The pan unit of a camera head has its motor above and its reducer below, in a housing. This part holds both in line and bolts the head to the rig. Positions are from the pan axis.

- Rig, above: a face 76.2 square with a 58 bore. Eight M4 threads, 10 deep, on a 68 circle, the first at 22.5°. It has seats for two 4 mm dowels on that circle, at 0° and 180°, 4.5 deep.
- Motor, standing in that bore: 42 square with corners chamfered by 3 (55.3 across them), 22 pilot, M3 threads 4.5 deep on a 31 square.
- Housing, below: 36 bore, 56 outside. Four M3 threads, 7 deep, on a 48.6 circle, at 0° and every 90°.
- A rigid coupling joins motor and reducer, so their axes must agree closely.
- Load: 16 kg hanging, 24 N m of peak torque.
- Ten a year.

A rigid coupling forgives little, so the motor's 22 bore and the housing's 35.96 spigot are turned in one chucking. The rest is a 6061 disc 76 across and 11 thick.

Three sets of screws share it. The head's eight M4 come from below, outside the housing. M4 x 20 through 11 leaves 9 in the rig's threads.

The motor's M3 screws also come from below, but the housing covers them, so their heads are sunk 3. The remaining 8 lets an M3 x 12 reach 4 into the motor.

The housing's four M3 come from above. At 24.3 from the axis, opposite the motor's flats, their heads just fit between the motor and the rig's bore: 0.5 on one side, 2 on the other.

Two holes 6 deep hold pressed dowels, 10 long, that stand 4 proud. They stay with the head, so it returns to the same angle, or to exactly half a turn from it: dowels and screws fit both ways round. Flange and rig must therefore be marked on the same side before the head is first taken off.

The model, in CadQuery:

```python
"""Pan flange."""

import cadquery as cq

CLEARANCE = {2.5: 2.9, 3: 3.4, 4: 4.5, 5: 5.5, 6: 6.6, 8: 9}
COUNTERBORE = {3: 6.5, 4: 8, 5: 10, 6: 11}
LEAD_IN = 0.5  # chamfer on seats and spigots
DOWEL_D, DOWEL_L, DOWEL_OUT = 4, 10, 4
NEMA17 = (42, 48, 31, 3, 22, 5, 24)
HEAD_PCD, FLANGE_D, FLANGE_T, FLANGE_BOLT = 68, 76, 11, 24.3
WAVE_PILOT = 36

bore_r, flange_r = NEMA17[4] / 2, FLANGE_D / 2
spigot_r = (WAVE_PILOT - 0.04) / 2
low = -FLANGE_T - 2

FLANGE_OUTLINE = [
    (spigot_r - LEAD_IN, low),
    (spigot_r, low + LEAD_IN),
    (spigot_r, -FLANGE_T),
    (flange_r, -FLANGE_T),
    (flange_r, -LEAD_IN),
    (flange_r - LEAD_IN, 0),
    (bore_r + LEAD_IN, 0),
    (bore_r, -LEAD_IN),
    (bore_r, low + LEAD_IN),
    (bore_r + LEAD_IN, low),
]

result = (
    cq.Workplane("XZ")
    .polyline(FLANGE_OUTLINE)
    .close()
    .revolve(360, (0, 0), (0, 1))
    .copyWorkplane(cq.Workplane("XY"))
    .polarArray(HEAD_PCD / 2, 22.5, 360, 8)
    .hole(CLEARANCE[4], FLANGE_T)
    .copyWorkplane(cq.Workplane("XY"))
    .polarArray(FLANGE_BOLT, 0, 360, 4)
    .hole(CLEARANCE[3], FLANGE_T)
    # The dowels are pressed into these.
    .copyWorkplane(cq.Workplane("XY"))
    .polarArray(HEAD_PCD / 2, 0, 360, 2)
    .hole(DOWEL_D, DOWEL_L - DOWEL_OUT)
    # NEMA 17
    .copyWorkplane(cq.Workplane("YX", origin=(0, 0, -FLANGE_T)))
    .rarray(NEMA17[2], NEMA17[2], 2, 2)
    .cboreHole(CLEARANCE[3], COUNTERBORE[3], 3, FLANGE_T)
)
```
